When a pole of this breaker opens at up to 65 kA, an arc rises from the contacts into a stack of 17 metal plates, which must draw it in, split it and cool it. You design the plate; all 17 in each of three poles are alike.

Datum: the foot of the chute's two side walls, midway between them.

- Walls: 3 thick, inner faces at x = ±36, 84 high. Each plate has two slots per wall, 2.6 × 10.1, centred 32 and 68 up.
- The casing begins at x = ±41 beside the middle plate and, because of its draft, at ±40.4 beside the outermost ones, so little may stand out of the walls.
- Plates are 6.1 apart at mid-height and fan out upward by 0.9° each.
- The arc arrives from below, in the middle. Keep the lowest 15 mm clear.

Besides heat there is gas pressure, which tries to spread the walls. Yearly need: 1,020,000.

Steel, because its magnetism pulls the arc in. DC01 strip 2.5 thick fits the slots and leaves 3.6 mm between plates at mid-height for gas. Over a million a year means blanking in one stroke, and nickel plating against rust.

The plate is 72 wide and 64 high, from 18 to 82 above the foot. Its lower edge opens in a throat: 54 wide at the mouth, narrowing to 8, and then a slit that tapers to 3 and ends 30 mm above that edge. The arc is drawn toward the steel on both sides and so runs up into the slit.

Two tabs on each side, 10 high, pass through the walls. They are blanked straight, 1.55 proud, and then staked over. That ties the walls together against the gas without screws, and the finished heads stand out 1.2 of the 2 mm available in the middle, and of the 1.4 mm at the outermost plates.

CAD program (build123d, mm):

```python
"""Arc plate, with its tabs staked. The origin is the plate's middle, 50 above the foot of the walls; Y is up, and Z runs through the thickness."""

from math import dist
from build123d import *

ADD = Mode.ADD
RIGHT = (1, 0, 0)
REAR = (0, 1, 0)
UP = (0, 0, 1)
SHEET = 3
CHUTE_HALF = 36
ARC_PLATE_T = 2.5
ARC_TABS = (-18, 18)


def outline(*corners):
    """A polygon; a corner's third number is its radius."""
    with BuildSketch() as sketch:
        Polygon(*[c[:2] for c in corners], align=None)
        for radius in sorted({c[2] for c in corners if len(c) > 2}):
            fillet([v for v in sketch.vertices() if any(c[2:] == (radius,) and dist(c[:2], (v.X, v.Y)) < 1e-6 for c in corners)], radius)
    return sketch.sketch


def prism(sketches, axis, start, end, mode=ADD, draft=0, blend=0):
    """Extrudes a sketch, or a list of them, along an axis; with draft it narrows toward the end, and blend rounds that end's edges.
    Across X a sketch is (y, z), across Y (x, z), across Z (x, y)."""
    plane = {"X": Plane.YZ, "Y": Plane.XZ, "Z": Plane.XY}[axis].offset(-start if axis == "Y" else start)
    way = Vector({"X": RIGHT, "Y": REAR, "Z": UP}[axis]) * (end - start)
    solids = [Solid.extrude(plane * sketch.face(), way) for sketch in (sketches if isinstance(sketches, list) else [sketches])]
    if draft:
        neutral = Plane(plane.origin, z_dir=way)
        solids = [s.draft([f for f in s.faces() if abs(f.normal_at().dot(neutral.z_dir)) < 0.5], neutral, draft) for s in solids]
    if blend:
        solids = [s.fillet(blend, s.faces().sort_by(Axis(plane.origin, way))[-1].edges()) for s in solids]
    add(solids, mode=mode)


def tabbed_edge(staked):
    """The right edge of a chute's plate, upward. Its tabs are blanked straight, and staked over the wall."""
    wall = CHUTE_HALF + SHEET
    tab = [(CHUTE_HALF, 5), *([(wall, 5), (wall, 6.8), (wall + 1.2, 6)] if staked else [(wall + 1.55, 5)])]
    return [corner for z in ARC_TABS for corner in (*[(u, z - v) for u, v in tab], *[(u, z + v) for u, v in tab[::-1]])]


staked = True

half = [(1.5, -2, 1.2), (4, -16, 3), (27, -32, 2), (CHUTE_HALF, -32, 1.5), *tabbed_edge(staked), (CHUTE_HALF, 32, 1.5)]
with BuildPart() as part:
    prism(outline(*half, *[(-c[0], *c[1:]) for c in half[::-1]]), "Z", -ARC_PLATE_T / 2, ARC_PLATE_T / 2)

result = part.part
```
